Please design the upright that stands at each corner of a placement machine's frame and holds the outer covers and the top frame. We need 480 a year, and one piece should suit all four corners.

Datum: the post's axis, on top of the sill it is welded to. The sill's outer side is 25 mm outward of the axis, and its top edge there is rounded to 12 mm. The cover sheets lie against a plane 25 mm outward. Two covers meet on the axis there, with 5.5 mm holes 13 mm to their own sides, at heights 518, 643.5 and 1,096. The one towards the machine's end has another at 48. The top frame's lugs bear on a plane 25 mm inward, with 6.6 mm holes on the axis at 1,135 and 1,157. The roof cap's underside is at 1,186.

At the outer plane the corner cover leaves 28 mm from the axis towards the machine's end. Each post carries about 250 N downward. Allow 200 N sideways at the top from someone leaning. Indoor use.

The two bearing planes are 50 mm apart, so a 50 mm square tube meets both without packing. It also stays inside the 28 mm left by the corner cover. I take S235 with a 5 mm wall, sawn to 1,186 mm.

The side push is the governing load. At the lowest pair of holes it gives 200 N x 1,138 mm = 228 N m. With the holes taken out, the section modulus is about 9,700 mm³, so the stress is about 23 MPa. The top moves about 2 mm if the post stands alone.

The foot needs a filled weld on its outer side. The post is sawn square and the sill's edge is round, so the post's outer wall stands clear of it, by 2 mm at the wall's inside and 12 mm at its outside. Left open, only the other three sides would hold the post. I have this gap filled with weld in two runs and ground flush with the cover plane, so that the covers still lie flat. It takes about 26 mm² of weld in section, as much as a 7 mm fillet, and the 2 mm at the inside lets the first run reach through the whole wall. All four sides then hold, and a plain square cut will do.

The wall also has to hold threads. At 5 mm it gives an M5 screw one diameter of thread, so no nuts are needed inside a closed tube. Eight M5 threads lie in the outer face, in pairs 26 mm apart. Because the pairs are symmetrical, the post fits left, right, front and rear; one thread of the lowest pair stays empty. Two M6 threads in the opposite face take the top frame. All are drilled and tapped in a jig before welding and painting.

CAD program (OpenSCAD, mm):

```openscad
// Corner post.

$fn = 96;

SIDES = [-1, 1];
SEAM_Z = 765;
EAVE_Z = 1400;
ROOF_Z = 1435;
SHEET = 2;
SEAM = 0.5;
TUBE = 100;
POST = 50;
POST_WALL = 5;
POST_R = 7.5;
SILL_Z = 112;
POST_SCREW_Y = 13;
POST_SCREWS = [260, 730, SEAM_Z + SEAM + 90, EAVE_Z - SHEET - 90];
EAVE_RAIL_Z = ROOF_Z - SHEET - 1.5 * POST;
EAVE_SCREWS = 22;
CORNER_POST_Z = [SILL_Z + TUBE, EAVE_Z - SHEET];
eps = 0.01;

function row(pitch, count) = [for (k = [0 : count - 1]) (k - (count - 1) / 2) * pitch];

module rounded_square(size, r) {
    offset(r = r) square(size - 2 * r, center = true);
}

module tube_section(size, wall, r) {
    difference() {
        rounded_square(size, r);
        rounded_square(size - 2 * wall, r - wall);
    }
}

// A hole along x through the post wall centred on x.
module wall_hole(x, y, z, d) {
    translate([x, y, z])
        rotate([0, 90, 0])
            cylinder(d = d, h = POST_WALL + 2 * eps, center = true);
}

module post() {
    wall_x = (POST - POST_WALL) / 2;
    difference() {
        // sawn square; the gap over the sill's round edge is filled with weld and ground flush
        linear_extrude(height = CORNER_POST_Z[1] - CORNER_POST_Z[0])
            tube_section(POST, POST_WALL, POST_R);
        for (side = SIDES, z = POST_SCREWS)
            wall_hole(wall_x, side * POST_SCREW_Y, z - CORNER_POST_Z[0], 5);
        for (z = row(EAVE_SCREWS, 2))
            wall_hole(-wall_x, 0, EAVE_RAIL_Z + z - CORNER_POST_Z[0], 6);
    }
}

post();
```
